This is the end fitting on the piston rod of a robot's balancing cylinder. It joins the rod to a pin on the moving arm and turns on it with every stroke.

From the pin's axis: the rod's end face stands 90 mm away, square to the pin. The rod is 41 mm thick and has an M24x2 thread in its end; a stud reaches 26 mm into your piece. On the pin sits a sealed roller bearing, 50 x 80 mm and 40 mm wide. The arm's two cheeks are 51.5 mm apart, with 5.5 mm spacers against the bearing's inner ring on both sides.

The rod only pulls: up to 61 kN in daily use, and 100 kN if the oil reaches the 300 bar at which its safety disc bursts. 1,500 a year, indoors.

It is a tension link whose load swells and falls with every move, so fatigue at the eye's sides and at the neck governs.

The eye is 40 mm thick, like the bearing, and 112 mm across. Beside the 80 mm bore 16 mm remain on each side: 2 × 16 × 40 = 1,280 mm², so 48 MPa in use and 78 MPa at the disc's limit. The shank is 50 mm wide and runs into the eye with 20 mm fillets, which keep the neck free of a notch.

The M24x2 thread is 30 mm deep, enough for the stud, and its drilled hole stops 7 mm short of the bearing's bore. That bore is 79.98 mm, so the outer ring sits tight.

A forging in 42CrMo4 has its grain along the pull. It is milled all round, bored, tapped and painted.

The part in build123d (millimetres):

```python
"""Rod eye."""

from functools import cache
from typing import NamedTuple
from build123d import *

PX = (1, 0, 0)
NX = (-1, 0, 0)
PY = (0, 1, 0)
PZ = (0, 0, 1)
CENTRE = [(0, 0)]
PITCH = {3: 0.5, 4: 0.7, 5: 0.8, 6: 1, 8: 1.25, 10: 1.5, 12: 1.75, 16: 2, 20: 2.5, 24: 3}
DRILL_POINT = 0.3  # length of a 118 degree point, in diameters


class Holes(NamedTuple):
    """Like holes in a face whose z points out of the metal."""
    face: Plane
    points: list
    d: float
    depth: float
    tapped: bool = False
    through: bool = False
    sink: tuple = None  # counterbore that ends on the face: diameter, length
    fine: float = 0  # the pitch of a fine thread
    reamed: bool = False

    def places(self, lift=0):
        return [self.face.location * Pos(x, y, lift) for x, y in self.points]

    def pitch(self):
        return self.fine or PITCH[self.d]

    def drill_d(self):
        return round(self.d - self.pitch() + 0.001, 1) if self.tapped else self.d - 0.5 if self.reamed else self.d

    def drill_depth(self):
        return self.depth + (0 if self.through else 3 * self.pitch() if self.tapped else 2 * self.reamed)


class Seat(NamedTuple):
    """A machined face, bore or pocket, from top down to floor along the z of its face."""
    name: str
    face: Plane
    d: float
    top: float
    floor: float
    cored: float = 0  # diameter that the blank leaves open
    fit: bool = False  # finished to size, with a lead-in chamfer
    span: tuple = (0, 0)  # straight sides of an oblong seat


def face(origin, normal, x_dir=None):
    return Plane(origin, x_dir or (PY if abs(normal[0]) > 0.999 else PX), normal)


LEAD_IN = 1
EDGE = 0.5
EYE_BORE = 79.98  # 80 N7
ROD_EYE_R, ROD_EYE_T, ROD_EYE_SHANK = 56, 40, 90
ROD_EYE_SEAT, ROD_EYE_HOLE = Seat("bearing", face((0, 0, ROD_EYE_T), PZ), EYE_BORE, 0, -ROD_EYE_T - 0.5, fit=True), Holes(face((-ROD_EYE_SHANK, 0, ROD_EYE_T / 2), NX), CENTRE, 24, 30, True, fine=2)


def outline(points, plane=Plane.XY, radius=0):
    """A sketch of straight sides, with its corners rounded."""
    clockwise = sum(a[0] * b[1] - a[1] * b[0] for a, b in zip(points, [*points[1:], points[0]])) < 0
    with BuildSketch(plane) as sketch:
        Polygon(*(points[::-1] if clockwise else points), align=None)
        if radius:
            fillet(sketch.vertices(), radius)
    return sketch.sketch


def oblong(plane, length, width, radius):
    """A sketch of a circle, a slot or a rounded rectangle."""
    with BuildSketch(plane) as sketch:
        if length == width == 2 * radius:
            Circle(radius)
        elif min(length, width) == 2 * radius:
            SlotOverall(max(length, width), 2 * radius, rotation=0 if length > width else 90)
        else:
            RectangleRounded(length, width, radius)
    return sketch.sketch


def spin(points, on=Plane.XY, mode=Mode.ADD):
    """Revolves points (radius, z) about the z of a face."""
    revolve(outline(points, Plane(on.origin, on.x_dir, -on.y_dir)), Axis(on.origin, on.z_dir), mode=mode)


def disc(d, z0, z1, on=Plane.XY, bore=0, mode=Mode.ADD):
    spin([(bore / 2, z0), (d / 2, z0), (d / 2, z1), (bore / 2, z1)], on, mode)


def cut_disc(d, z0, z1, on=Plane.XY, bore=0):
    disc(d, z0, z1, on, bore, Mode.SUBTRACT)


@cache
def hole_cutter(d, depth, drill_d, drill_depth, through, sink):
    points = [(0, sink[1]), (sink[0] / 2, sink[1]), (sink[0] / 2, 0), (d / 2, 0)] if sink else [(0, 0.2), (d / 2, 0.2)]
    if through:
        points += [(d / 2, depth + 0.2), (0, depth + 0.2)]
    else:
        points += [(d / 2, depth), *([(drill_d / 2, depth), (drill_d / 2, drill_depth)] if drill_d < d else []), (0, drill_depth + DRILL_POINT * drill_d)]
    mouth = 4 if sink else 2
    with BuildPart() as cutter:
        spin(points[:mouth] + [(r, -z) for r, z in points[mouth:]])
    return cutter.part


def drill(*sets):
    cutters = [place * hole_cutter(h.d, h.depth, h.drill_d(), h.drill_depth(), h.through, h.sink) for h in sets for place in h.places()]
    if cutters:
        add(cutters, mode=Mode.SUBTRACT)


def machine(*seats):
    for s in seats:
        r = s.d / 2
        if any(s.span):
            extrude(oblong(s.face.offset(s.floor), s.d + s.span[0], s.d + s.span[1], r), s.top - s.floor + EDGE, mode=Mode.SUBTRACT)
        elif s.fit:
            spin([(0, s.floor), (r, s.floor), (r, s.top - LEAD_IN), (r + LEAD_IN + EDGE, s.top + EDGE), (0, s.top + EDGE)], s.face, Mode.SUBTRACT)
        else:
            cut_disc(s.d, s.floor, s.top + EDGE, s.face)


def rod_eye_outline():
    with BuildSketch() as sketch:
        Circle(ROD_EYE_R)
        with Locations((-ROD_EYE_SHANK / 2, 0)):
            RectangleRounded(ROD_EYE_SHANK, 50, 3)
        fillet([v for v in sketch.vertices() if -ROD_EYE_R < v.X < -20], 20)
    return sketch.sketch


with BuildPart() as eye:
    extrude(rod_eye_outline(), ROD_EYE_T)
    machine(ROD_EYE_SEAT)
    drill(ROD_EYE_HOLE)

result = eye.part
```
